The middle section of a waterproof steering servo surrounds the motor and sensor and must carry off about 1 W when the motor is held stalled. It is clamped between a deck above and a cap below.

Datum: centre of the lower face, x along the body.

- Outline 40.5 x 20 mm, height 20.3 mm, flush with both neighbours.
- Motor: 17 mm across, upright at x = 9.15.
- Potentiometer: 11 mm across at x = -10, with ears reaching x = -18.8 and -1.2.
- Four 2 mm screws pass through at x = ±17.3, y = ±7.05.
- The deck's spigot enters 1.1 mm from above, 37.7 x 17.2 mm.
- A circuit board with its film must seat 1.1 mm above the lower face.
- The cap's locating lip enters 0.8 mm from below, 37.7 x 17.2 mm outside.
- Lead grommet: 5.6 wide, 2.2 high, at the lower edge of the end at -x.
- Rubber rings seal on both end faces.
- 100,000 a year; mud and water outside.

Heat and a constant section both point to an aluminium extrusion. I use 6063-T6, sawn to length, milled at both ends and anodised against wet use.

The motor's pocket is 17.4 mm across, so only 0.2 mm of air separates can and metal. That leaves 1.3 mm of wall at each side of the 20 mm body, and I keep 1.3 mm at the ends too. A curved wall of the same thickness divides the motor from the sensor's bay. Two short ribs at x = -14.8 mark off the screw channels at the sensor's end.

Milling cuts the inner walls back by 1.2 mm at the top, 0.1 mm more than the spigot, so the deck closes on the outer rim. At the bottom they are cut back by 1.1 mm, and their ends become the board's seat. The last cut is the open notch for the grommet, which can then be pushed in from below.

The part in CadQuery (millimetres):

```python
"""Centre case."""

import cadquery as cq

LENGTH, WIDTH, CORNER_R = 40.5, 20.0, 1.0
CAP_TOP = 4.3
CASE_TOP = 24.6
WALL = 1.3
RECESS = 1.2
BOARD_RECESS = 1.1  # step in the bottom of the centre case, which seats the board and takes the cap's lip
SEAL_CORNER = 2.7
# Gears: module, teeth
MOTOR_PINION = (0.3, 9)
WHEEL_1 = (0.3, 47)
PINION_3 = (0.5, 11)
OUTPUT_WHEEL = (0.5, 32)


def span(pinion, wheel):
    """Distance between the axes of a pinion and its wheel."""
    return pinion[0] * (pinion[1] + wheel[1]) / 2


OUTPUT_X = -10.0
CENTRE_X = OUTPUT_X + span(PINION_3, OUTPUT_WHEEL)
MOTOR_X = CENTRE_X + span(MOTOR_PINION, WHEEL_1)
MOTOR_POCKET_D = 17.4
POCKET_END_X = 15.5
CHANNEL_RIB_X = -14.8
LEAD_NOTCH_W = 5.6
LEAD_NOTCH_H = 2.2
UP = (True, True, False)


def outside(h):
    """The body's outline, extruded."""
    return cq.Workplane("XY").box(LENGTH, WIDTH, h, centered=UP).edges("|Z").fillet(CORNER_R)


def inside(z, inset, h):
    """An outline parallel to the seal rings, extruded from z."""
    return (
        cq.Workplane("XY", origin=(0, 0, z))
        .box(LENGTH - 2 * inset, WIDTH - 2 * inset, h, centered=UP)
        .edges("|Z")
        .fillet(SEAL_CORNER - inset)
    )


def panel(x0, x1, h):
    """A block across the full width, from x0 to x1."""
    return cq.Workplane("XY", origin=((x0 + x1) / 2, 0, 0)).box(x1 - x0, WIDTH, h, centered=UP)


height = CASE_TOP - CAP_TOP

# Bay for the potentiometer, with the channel ribs
bay = (
    inside(0, WALL, height)
    .cut(panel(MOTOR_X, LENGTH / 2, height))
    .cut(cq.Workplane("XY", origin=(MOTOR_X, 0, 0)).circle(MOTOR_POCKET_D / 2 + WALL).extrude(height))
    .cut(
        cq.Workplane("XY")
        .pushPoints([(CHANNEL_RIB_X, WIDTH / 2 - WALL), (CHANNEL_RIB_X, WALL - WIDTH / 2)])
        .slot2D(4.0, WALL, 90)
        .extrude(height)
    )
)
bay = (
    bay.edges("|Z")
    .filter(
        lambda e: abs(e.Center().x) < POCKET_END_X and abs(abs(e.Center().y) - WIDTH / 2 + WALL) < 0.01
    )
    .fillet(0.6)
)

# Motor pocket, open to the screw channels at its end
pocket = (
    inside(0, WALL, height)
    .intersect(panel(POCKET_END_X, LENGTH / 2, height))
    .union(cq.Workplane("XY", origin=(MOTOR_X, 0, 0)).circle(MOTOR_POCKET_D / 2).extrude(height))
)
pocket = pocket.edges("|Z").filter(lambda e: abs(e.Center().x - POCKET_END_X) < 0.01).fillet(0.4)

case = outside(height).cut(bay).cut(pocket)

# Steps for the board and for the deck's spigot, and the notch for the grommet
case = (
    case.cut(inside(0, WALL, BOARD_RECESS))
    .cut(inside(height - RECESS, WALL, RECESS))
    .cut(
        cq.Workplane("XY", origin=(-LENGTH / 2, 0, 0))
        .box(4 * WALL, LEAD_NOTCH_W, LEAD_NOTCH_H, centered=UP)
    )
)

result = case
```
